- This part guides a robot's battery as a technician slides it in by hand along a steel floor, and stops it at the right depth. One is needed on each side.
- Battery: 400 long, 260 wide, 120 high, 15 kg. Its home position is from 140 to 540 mm behind the robot's middle, centred across.
- Ahead of it is a steel bulkhead with its face at 131, solid from 22 to 136 mm off the centreline.
- The bay's mouth is at 589. The technician can't see the battery's far end.
- Slots for cable ties begin 149 off the centreline. They are 10 long and centred 200, 350 and 480 behind the robot's middle.
- The floor is 4 mm steel, part of a welded and painted chassis.
- Braking presses the battery forwards with about 30 N; a hard shove by hand gives more.
- Yearly need: 400.

A flat strip on the floor is enough, because the battery's weight rests on the floor and the guide only steers it. It is laser-cut from 6 mm S355, like the plates around it, and welded down along its outer edge in short stitches. The outline works either way up, so one part serves both sides.

The guiding edge is 131.5 mm off the centreline, which gives the battery 1.5 mm of play each side. Over the last 60 mm before the mouth the edge flares by 12 mm, so the battery finds its way in without being aimed.

At the far end a toe reaches 30 mm inwards. It fills the space between the bulkhead and the battery to within 0.5 mm, so a shove goes through the toe into the bulkhead and doesn't load the welds. The strip is 14 mm wide and ends at 145.5 mm, 3.5 mm clear of the tie slots. A weld bead takes up about that much, so the stitches go between the slots, not beside them.

CAD program (CadQuery, mm):

```python
"""Battery guide. The battery slides on the bare floor between two of these: flared at the bay's mouth, with a toe against the bulkhead as its stop."""

import cadquery as cq

BODY_X = 663
WALL = 3
GROOVE = 65
PLATE = 6
FRAME_X = BODY_X - GROOVE - WALL
BULKHEAD_X = 128
BATTERY = (400, 260, 120)
BATTERY_X = 340
BATTERY_END, BATTERY_PLAY, BATTERY_GUIDE_W = BATTERY_X + BATTERY[0] / 2, 1.5, 14

inner, toe, home, mouth = BATTERY[1] / 2 + BATTERY_PLAY, BULKHEAD_X + PLATE / 2, BATTERY_END - BATTERY[0] - 0.5, FRAME_X - PLATE - 2
outer = inner + BATTERY_GUIDE_W

result = (
    cq.Workplane("XY")
    .polyline([(toe, inner - 30), (home, inner - 30), (home, inner), (mouth - 60, inner), (mouth, outer - 2), (mouth, outer), (toe, outer)])
    .close()
    .extrude(PLATE / 2, both=True)
)
```
